Twelve of these sit in a servo motor's stator, one round each tooth; four in series make a phase. Every turn in a phase adds about 0.28 V per 1,000 rpm, and at 8,000 rpm the total must stay under the drive's 240 V. The continuous current is 5.6 A, so we want all the copper that fits.

The tooth with its paper is 5.4 mm wide and 63 mm long. Rounded saddles carry the wire round its ends, from 2.5 mm beyond the iron. The winding space runs from 22.4 to 28.25 mm from the shaft's axis. The neighbouring tooth stands at 30°, and a needle 1.5 mm wide must work between the two coils. At the front a casting stands 9.5 mm from the iron; at the rear a plastic ring lies at 9 mm. Both wire ends leave straight to the rear, to 14.6 mm. Class F, 240,000 a year.

Voltage sets the turns. 240 / (8 x 0.28) allows 107 a phase, or 26 a coil. I take 24, which gives 215 V and some margin.

The wire is enamelled copper of 0.75 mm, 0.83 mm over the enamel. Seven places side by side take 5.81 mm of the 5.85 mm available.

The slot narrows toward the shaft, so the four layers hold 7, 6, 6 and 5 turns, and the later ones stop short at that end. Before the last layer the needle has about 1.8 mm between two coils. Finished neighbours stand about 1 mm apart, so it draws back as it lays that layer.

The needle lays the wire directly on the tooth, since a closed core lets no ready-made coil in. Each turn steps to its next place at the rear, where the layers cross and build up to about 8.8 mm, just under the ring. The front stays lower, at 6.8 mm. Start and finish both run straight aft, on opposite sides of the tooth, ready for soldering without joints or sleeves.

The model, in build123d:

```python
"""Coil."""

import math
from build123d import *

STACK = 63                          # the die gauges the strip, and counts the sheets to this height within one sheet
TOOTH_W = 5
LINER_T = 0.2
CAP_T = 2.5                         # the end turns begin this far beyond the stack
CAP_OUTER = (28.25, 9)              # face and height of the end cap's post at the tooth's root
SADDLE_FLAT = 3.4                   # the end turns run straight for this long between their corners
WIRE = 0.75
WIRE_PITCH = 0.83                   # over the enamel
LAYERS = [range(0, 7), range(6, 0, -1), range(1, 7), range(6, 1, -1)]   # 24 turns, by their places along the tooth
FIRST_TURN_X = 22.8
CROSSOVER_LIFT = 0.65               # each layer crosses the last at the rear end, and stands higher there
GUIDE_H = 3                         # over the bosses that carry the board
BOARD_T = 1.6
SOLDER_END = 1                      # wires and pins stand this far through the board
TAIL = CAP_OUTER[1] + GUIDE_H + BOARD_T + SOLDER_END


def coil_turns():
    """Each turn's place along the tooth, its distance from the tooth's middle and its layer."""
    return [(FIRST_TURN_X + WIRE_PITCH * place, TOOTH_W / 2 + LINER_T + WIRE_PITCH * (layer + 0.5), layer) for layer, places in enumerate(LAYERS) for place in places]


def coil_corners():
    """The wire's path as for bent_wire. z = 0 is the rear of the stack, where each turn steps on to the next."""
    turns = coil_turns()
    corners = [(Vector(turns[0][0], -turns[0][1], -TAIL), 0, 0)]
    for (x, y, layer), following in zip(turns, turns[1:] + [None]):
        radius = y - SADDLE_FLAT / 2
        corners += [(Vector(x, side * y, STACK + CAP_T + radius), radius, 0) for side in (-1, 1)]
        if following:
            next_x, next_y, next_layer = following
            next_radius, step = next_y - SADDLE_FLAT / 2, (next_x - x) / 2
            rear = -CAP_T - (radius + next_radius + CROSSOVER_LIFT * (layer + next_layer)) / 2
            corners += [(Vector(x, y, rear), radius, step), (Vector(x + step, -next_y, rear), next_radius, step)]
    return corners + [(Vector(turns[-1][0], turns[-1][1], -TAIL), 0, 0)]


def bent_wire(corners, d):
    """Round wire that leaves its first point along Z. At each (corner, radius, step) it turns a right angle, and moves on by the step along X."""
    with BuildPart() as wire:
        with BuildLine() as path:
            here = corners[0][0]
            for (corner, radius, step), (after, _, _) in zip(corners[1:], corners[2:]):
                moved = corner + (step, 0, 0)
                heading, leaving = (corner - here).normalized(), (after - moved).normalized()
                start, end = corner - heading * radius, moved + leaving * radius
                Line(here, start)
                if step:   # a quarter turn of a helix
                    centre, shares = start + leaving * radius, [k / 8 for k in range(9)]
                    Spline(*[centre + (heading * math.sin(s * math.pi / 2) - leaving * math.cos(s * math.pi / 2)) * radius + (s * step, 0, 0) for s in shares], tangents=(heading, leaving))
                else:
                    TangentArc(start, end, tangent=heading)
                here = end
            Line(here, corners[-1][0])
        with BuildSketch(Plane(corners[0][0])):
            Circle(d / 2)
        sweep(path=path.wire())
    return wire.part


with BuildPart() as coil:
    add(bent_wire(coil_corners(), WIRE))

result = coil.part
```
